The hood of a benchtop slide stainer is carried by two gas springs, one beside each side wall. This part holds a spring's lower end away from the wall.

- Datum: the wall's flat inner face, 2 mm mild steel sheet.
- The spring ends in a ball stud with an M6 thread 10 mm long. The stud's seat is parallel to the wall and 50 mm from it; the ball's centre lies 9 mm further in.
- The spring pushes down with 150 N, parallel to the wall. Its line stands 55° above horizontal with the hood shut, and up to 66° as it opens.
- The stud is fitted and replaced with the holder already in place.
- Solvent vapour rises from the tanks below.
- 400 are needed a year.

The spring pushes 59 mm away from the wall, so the part mainly has to resist tipping. It is a hat section in 2 mm DC01 steel, laser-cut and bent. Mild steel welds readily to the wall, and powder coating after welding protects both.

The hat is 80 mm long and 50 mm high, with a crown 60 mm wide. Its two webs run along the line of the shut spring, so the load bends them edgewise: 150 × 59 / (2 × 2 × 80² / 6) = 2 MPa. As the hood opens, the spring turns 11° off that line and pushes sideways with 150 × sin 11° = 29 N, which the spread of the webs takes.

Two 20 mm feet lie flat on the wall for the welds. Both ends of the hat stay open, so a nut and spanner reach the stud behind the 6.5 mm hole in the crown.

The model, in CadQuery:

```python
"""Strut bracket.

The origin is the middle of the stud's seat; x runs along the shut spring, and z points
away from the wall, whose inner face lies at z = -50.
"""

import cadquery as cq

T = 2  # sheet of the bracket and of the wall
SIDE = 578
STRUT_X = 526

foot = T + STRUT_X - (SIDE - T)

# half of the folded section, mirrored about the middle of the bracket
bracket = (
    cq.Workplane("YZ", origin=(-40, 0, 0))
    .moveTo(0, 0)
    .lineTo(30 - 2 * T, 0)
    .tangentArcPoint((30, -2 * T), relative=False)
    .lineTo(30, foot + T)
    .tangentArcPoint((30 + T, foot), relative=False)
    .lineTo(50, foot)
    .lineTo(50, foot - T)
    .lineTo(30 + T, foot - T)
    .tangentArcPoint((30 - T, foot + T), relative=False)
    .lineTo(30 - T, -2 * T)
    .tangentArcPoint((30 - 2 * T, -T), relative=False)
    .lineTo(0, -T)
    .mirrorY()
    .extrude(80)
)
bracket = bracket.faces(">Z").workplane(origin=(0, 0, 0)).hole(6.5)

result = bracket
```
